At the back of a blower-cooled motor a chamber holds the position sensor. Its cover stands in the cooling air, between the fan and the motor's finned body.

Datum is the chamber's rear face; sizes in millimetres.
- Chamber bore 136. The face round it reaches radius 80, with lugs for four M4 threads at radius 80, spaced 90°. Midway between these lugs, four M8 nuts stand on the same face at radius 85, on washers 16 across.
- Nothing inside comes nearer than 3 to the face.
- The fan's outlet, 144 across with a 66 hub, lies 23 behind the face. The air must move outward to channels that begin at radius 81.
- Seal to IP54; the cover comes off on site to reach the sensor.
- 2,000 a year.

A flat plate would close the chamber, but the fan's air would strike it square on. So the cover is a shallow cone, 15 mm high. Its tip is 60 mm across, close to the fan's hub, and its flank guides the air outward. That leaves 8 mm to the fan.

Die casting in A380 gives cone, lugs and seal groove in one piece with no machining. Straight walls on the groove and the pilot's outside would drag in the die, so they have 2° of draft, as the rim has. This widens the groove from 2.65 mm at its floor to 2.76 mm at its mouth. The wall is 2.5 mm and the flange 4.5 mm, enough for a groove 1.55 mm deep. A 2 mm O-ring cord in it is squeezed by 22 %. The groove's mean radius is 71 mm, between the bore and the screws, so the screw holes stay outside the seal.

A short pilot, 0.3 mm smaller in radius than the bore, centres the cover while the fitter starts the four screws. Round-ended lugs carry those screws and leave the rim narrow elsewhere, out of the air's way. At radius 75.5 mm it also clears the washers of the M8 nuts, by 1.5 mm.

The model, in CadQuery:

```python
"""Resolver cover."""

from math import radians, tan
import cadquery as cq

RING_GROOVE_W = 2.65
RING_GROOVE_DEPTH = 1.55
BLEND_R = 0.8
CUP_BORE = 136
COVER_R, COVER_T, COVER_WALL, COVER_H, COVER_TIP_R = 75.5, 4.5, 2.5, 15, 30
COVER_SCREW_R, COVER_LUG_R, COVER_RING_R, COVER_PLAY = 80, 5, 71, 0.3
DRAFT = 1.5
CLEARANCE = {3: 3.4, 4: 4.5, 5: 5.5, 6: 6.6, 8: 9}


def lean(height, angle):
    return height * tan(radians(angle))


def turned(points):
    """A solid of revolution about z from its (radius, z) outline."""
    return cq.Workplane("XZ").polyline(points).close().revolve(360, (0, 0, 0), (0, 1, 0))


def post(top_r, z, height, angle=DRAFT):
    """A cast boss or core pin that stands on z, with top_r at its free end."""
    return turned([(0, z), (top_r + lean(abs(height), angle), z), (top_r, z + height), (0, z + height)])


def cover_lug():
    """A round-ended lug on the -x side, drafted downward, that runs into the flange."""
    plane = cq.Workplane("YZ", origin=(-COVER_SCREW_R, 0, 0))
    low_r = COVER_LUG_R - lean(COVER_T, 2)
    end = (
        plane.polyline([(0, 0), (COVER_LUG_R, 0), (low_r, -COVER_T), (0, -COVER_T)])
        .close()
        .revolve(180, (0, 0, 0), (0, 1, 0))
    )
    bar = (
        plane.polyline([(-COVER_LUG_R, 0), (COVER_LUG_R, 0), (low_r, -COVER_T), (-low_r, -COVER_T)])
        .close()
        .extrude(COVER_SCREW_R - COVER_RING_R)
    )
    # the flat of the half-round end is the outer end of the bar
    return bar.union(end)


def circles_at(z):
    """Selects the circles about the z axis that lie at the height z."""
    return cq.selectors.BoxSelector((-1, -1, z - 0.01), (1, 1, z + 0.01))


pilot, inside = CUP_BORE / 2 - COVER_PLAY, CUP_BORE / 2 - 3

# a flange with a pilot, and a hollow cone that turns the air outward
cover = turned([
    (0, -COVER_H),
    (COVER_TIP_R, -COVER_H),
    (inside, -COVER_T),
    (COVER_R - lean(COVER_T, 2), -COVER_T),
    (COVER_R, 0),
    (pilot, 0),
    (pilot - lean(1.5, 2), 1.5),
    (pilot - 0.5, 2),
    (inside, 2),
    (inside - 0.3, COVER_WALL - COVER_T),
    (COVER_TIP_R - 0.4, COVER_WALL - COVER_H),
    (0, COVER_WALL - COVER_H),
])
for turn in (0, 90, 180, 270):
    cover = cover.union(cover_lug().rotate((0, 0, 0), (0, 0, 1), turn))
cover = cover.edges(circles_at(COVER_WALL - COVER_T)).fillet(BLEND_R)

# the seal groove, as wide as RING_GROOVE_W at its floor and drafted toward its mouth
half = RING_GROOVE_W / 2
mouth = half + lean(RING_GROOVE_DEPTH, 2)
cover = cover.cut(turned([
    (COVER_RING_R - half, -RING_GROOVE_DEPTH),
    (COVER_RING_R + half, -RING_GROOVE_DEPTH),
    (COVER_RING_R + mouth, 0),
    (COVER_RING_R - mouth, 0),
]))
cover = cover.edges(circles_at(-RING_GROOVE_DEPTH)).fillet(0.5)

screw_hole = post(CLEARANCE[4] / 2, 0, -COVER_T, 2).translate((COVER_SCREW_R, 0, 0))
for turn in (0, 90, 180, 270):
    cover = cover.cut(screw_hole.rotate((0, 0, 0), (0, 0, 1), turn))

result = cover
```
